The moving end of a piezo stack pushes an aluminium carriage, and this part passes the push on. It is glued to the stack's flat ceramic end, 5 x 5 mm, and bears in a cone in the carriage: 118° included, 2.75 mm across at the mouth, on the stack's axis. Force is up to about 150 N, always pushing.

Stack and carriage won't be perfectly square, and the ceramic must see no bending. At the stack's other end a screw's ball turns in a seat on a contact ring of 0.5 mm radius during setting. The stack must not turn with it, as its leads would twist. The bay is 12.8 mm long, of which stack and rear seat take 10.5, and the set is lowered in from above. Dry air, no lubricant, 300 a year.

To push without bending, the cap ends in a dome that can tilt in the carriage's cone. A radius of 2 mm puts the contact at 2 × cos 59° = 1.03 mm from the axis, inside the 1.375 mm mouth. That is twice the ring at the screw end, so at equal friction the front holds about twice the torque and the stack stays still. The larger radius also spreads the load on the softer aluminium.

Behind the dome is a flange 5 mm across and 1 thick. It covers the stack's width, lines up with it in a V-block for gluing, and stays 0.5 mm off the carriage so that only the dome touches. The whole cap is 2 mm long, which leaves 0.3 mm for lowering the set in.

It is turned from stainless steel 420 and hardened to 52 HRC. The flat is ground last, with the flange resting on a drilled plate and the dome in the hole.

The model, in build123d:

```python
"""Domed cap."""

from build123d import *

STACK_W = 5
PAD_D = STACK_W  # so that a V-block centres the cap on the stack while it is glued
CAP_T, CAP_FLANGE, DOME_R = 2, 1, 2  # the dome has twice the radius of the screw's ball, so that the stack does not turn with the screw

with BuildPart() as cap:
    with BuildSketch(Plane.XZ):
        Rectangle(PAD_D / 2, CAP_T, align=Align.MIN)
        with Locations((0, CAP_T - DOME_R)):
            Circle(DOME_R, mode=Mode.INTERSECT)
        Rectangle(PAD_D / 2, CAP_FLANGE, align=Align.MIN)
    revolve(axis=Axis.Z)

result = cap.part
```
